- Job: joins a pan servo's output disc to the turning yoke above it, and centres both in a thrust bearing.
- Datum: the disc's top face, z = 0, on the pan axis.
- Disc: 19.2 mm across with a 0.3 mm edge chamfer; four M3 threads on a 14 mm circle. It slides on the servo's spline and stands 0.4 mm above its lowest place, so that the yoke's screws can draw it up to the retainer.
- Bearing: the upper washer has a 25 mm bore and its top is at z = 9.6. The lower washer stands still, with a 26 mm bore. The plate under it is at z = −1.4.
- Yoke: 1.5 mm sheet lying on the upper washer, with a 7 mm centre hole and 3.4 mm holes above the disc's threads.
- On the disc's middle sit 8 mm disc springs and an M3 socket screw, up to z = 4.4. A 2.5 mm hex key must reach this screw after the yoke is on.
- Load: 2.94 N m of torque; up to 210 N of lift from a knock.
- 2,000 a year.

Every fit lies round one axis, so the retainer is turned from 6061-T6 bar, then drilled in a jig and anodised.

It is 24.94 mm across, 0.06 mm under the upper washer's bore, and runs 0.5 mm clear of the lower one. From the disc to its top face it measures 9.6 mm, level with the bearing, so the yoke rests on both. A skirt 0.7 mm deep, bored 19.3 mm, centres it on the disc and stays 0.7 mm above the fixed plate. The chamfer inside its mouth is only 0.1 mm, so that beside the disc's own 0.3 mm chamfer 0.3 mm of straight bore meets the disc's rim. With 0.3 mm at the mouth too, only 0.1 mm would meet it, too little to count on. On top, a 6.7 mm pilot enters the yoke's 7 mm hole. It is 1.3 mm high, so it doesn't stand out of the 1.5 mm sheet.

A pocket, 8.5 mm across and 5.5 mm deep, houses the springs and screw with 1.1 mm to spare above the head. A 3.4 mm hole through the middle passes the hex key.

Four more 3.4 mm holes take the yoke's screws down to the disc. About 1 mm of wall stays between them and the pocket.

CAD program (CadQuery, mm):

```python
"""Retainer. Sits on the pan disc, centres the bearing and the yoke; a key reaches the centre screw through its middle; z = 0 is the disc's face."""

import math
import cadquery as cq

SHEET = 1.5
CLEAR_M3 = 3.4


def corners(x, y):
    return [(sx * x, sy * y) for sx, sy in ((1, 1), (-1, 1), (-1, -1), (1, -1))]


FOOT_H, SPACER_H, COMPUTER_T, STANDOFF_H, BOARD_T, POST_H, PILLAR_H, BEARING_H = 2.5, 5, 1.4, 16, 1.6, 14, 35, 11
BASE_Z = FOOT_H
COMPUTER_Z = BASE_Z + SHEET + SPACER_H
COMPUTER_TOP = COMPUTER_Z + COMPUTER_T
BOARD_Z = COMPUTER_TOP + STANDOFF_H
BOARD_TOP = BOARD_Z + BOARD_T
DECK_Z = BOARD_TOP + POST_H
DECK_TOP = DECK_Z + SHEET
PLATE_Z = DECK_TOP + PILLAR_H
PLATE_TOP = PLATE_Z + SHEET
YOKE_Z = PLATE_TOP + BEARING_H
SERVO_FACE = 16
DISC_D = 19.2
DISC_T = 2.5
DISC_FACE = SERVO_FACE + DISC_T
DISC_CIRCLE = 14  # four M3
DISC_HOLES = corners(*[DISC_CIRCLE / 2 * math.cos(math.radians(45))] * 2)
PAN_SERVO_Z = PLATE_Z - SERVO_FACE
BEARING_BORE = 25
DISC_FLOAT = 0.4  # takes up the scatter of servo, plate, bearing and retainer
CUP_D = 8
RETAINER_Z = PAN_SERVO_Z + DISC_FACE + DISC_FLOAT
RETAINER_D, RETAINER_H = BEARING_BORE - 0.06, YOKE_Z - RETAINER_Z
RETAINER_SKIRT, RETAINER_SEAT = 0.7, DISC_D + 0.1
RETAINER_PILOT, RETAINER_PILOT_H = 6.7, 1.3
RETAINER_POCKET, RETAINER_POCKET_H = CUP_D + 0.5, 5.5
RETAINER_EDGE, RETAINER_LEAD = 0.3, 0.5
RETAINER_MOUTH = 0.1  # chamfer inside the skirt, small so that 0.3 of straight bore meets the disc's rim

retainer = (
    cq.Workplane("XY", origin=(0, 0, -RETAINER_SKIRT))
    .circle(RETAINER_D / 2)
    .extrude(RETAINER_SKIRT + RETAINER_H)
    .faces(">Z").edges().chamfer(RETAINER_LEAD)
    .faces("<Z").edges().chamfer(RETAINER_EDGE)
)
seat = cq.Workplane("XY").circle(RETAINER_SEAT / 2).extrude(-RETAINER_SKIRT)
pocket = cq.Workplane("XY").circle(RETAINER_POCKET / 2).extrude(RETAINER_POCKET_H)
retainer = (
    retainer.cut(seat)
    .cut(pocket)
    .faces("<Z").edges(cq.selectors.RadiusNthSelector(0)).chamfer(RETAINER_MOUTH)
    .faces(">Z").workplane(origin=(0, 0, 0))
    .circle(RETAINER_PILOT / 2)
    .extrude(RETAINER_PILOT_H)
    .faces(">Z").edges().chamfer(RETAINER_EDGE)
    .faces(">Z").workplane(origin=(0, 0, 0))
    .pushPoints([(0, 0), *DISC_HOLES])
    .hole(CLEAR_M3)
)

result = retainer
```
